- Carries a flat cable drum that turns with a robot's gripper. The drum, its spring band and lines weigh about 3 kg and see up to 3 g sideways.
- Datum: the tool axis.
- Clamped from below against a 125 mm flange by six M8 screws on a 100 mm circle, the first 30° from x. Those screws also hold the gripper.
- A 76 mm neck passes down through it.
- Outside, it joins a steel ring of 296 mm inside diameter, permanently.
- One cable and one hose leave downward through a grommet that needs a 22 mm hole, 132 mm from the axis at 130°. Its collar under the sheet is 30 mm across.
- Valves below rise to 7 mm under the clamping face.
- Indoors, splashes.
- 400 a year.

This sheet lies in the clamped joint of the gripper's screws, so it must be hard and flat: steel, not plastic or a painted part that would creep and slacken the M8. Mild steel S235 also welds readily to the ring.

At 2 mm thick it leaves 5 mm above the valves. Six 9 mm holes pass the screws. The centre hole is 76.5 mm, so the neck centres the drum within a quarter of a millimetre and no other locating feature is needed.

The disc goes into the ring for a weld at its rim. At 296 mm across, the same as the ring inside, it would have no clearance, and a disc or ring a little off size would not go together. So it is cut to 295 mm, which leaves 0.5 mm all round for the weld to bridge. The grommet's hole then ends 4.5 mm inside the rim. Its collar comes within 1 mm of the ring, so the weld is left out for 30 mm beside it.

All of it is flat cutting, done by laser. Zinc plating comes after welding, so that the seam is covered too.

The part in build123d (millimetres):

```python
"""Drum floor."""

import math
from collections import namedtuple
from build123d import *

CLEAR = {3: 3.4, 4: 4.5, 5: 5.5, 6: 6.6, 8: 9, 10: 11, 12: 13.5, 14: 15.5, 16: 17.5, 20: 22}
Ring = namedtuple("Ring", "count m circle")  # a circle of screws
THIN = 2
FLANGE_SCREWS = Ring(6, 8, 100)
NECK = 76
DRUM_D, WELD_GAP = 300, 0.5  # outside the ring; between disc and ring, all round
DRUM_WAY_R, DRUM_WAY_ANGLE, DRUM_WAY_D = 132, 130, 22  # where the lines leave the drum


def facing(normal, x_dir):
    return lambda x=0, y=0, z=0: Plane((x, y, z), x_dir, normal)


top = facing((0, 0, 1), (1, 0, 0))
CENTRE = [(0, 0)]


def polar(r, angle):
    return r * math.cos(math.radians(angle)), r * math.sin(math.radians(angle))


def spots(ring):
    """The screws of a ring, which straddle its x axis."""
    return [polar(ring.circle / 2, (k + 0.5) * 360 / ring.count) for k in range(ring.count)]


def cut_at(plane, points, tool):
    add([plane.location * Pos(*point) * tool for point in points], mode=Mode.SUBTRACT)


def barrel(plane, d, length):
    return Solid.make_cylinder(d / 2, length, plane)


def pierce(plane, points, d, t):
    """Laser-cut holes."""
    cut_at(plane, points, barrel(top(z=-t - 1), d, t + 2))


DRUM_WAY = polar(DRUM_WAY_R, DRUM_WAY_ANGLE)

face = top(z=THIN)
with BuildPart() as part:
    add(barrel(top(), DRUM_D - 2 * THIN - 2 * WELD_GAP, THIN))
    pierce(face, CENTRE, NECK + 0.5, THIN)
    pierce(face, spots(FLANGE_SCREWS), CLEAR[FLANGE_SCREWS.m], THIN)
    pierce(face, [DRUM_WAY], DRUM_WAY_D, THIN)

result = part.part
```
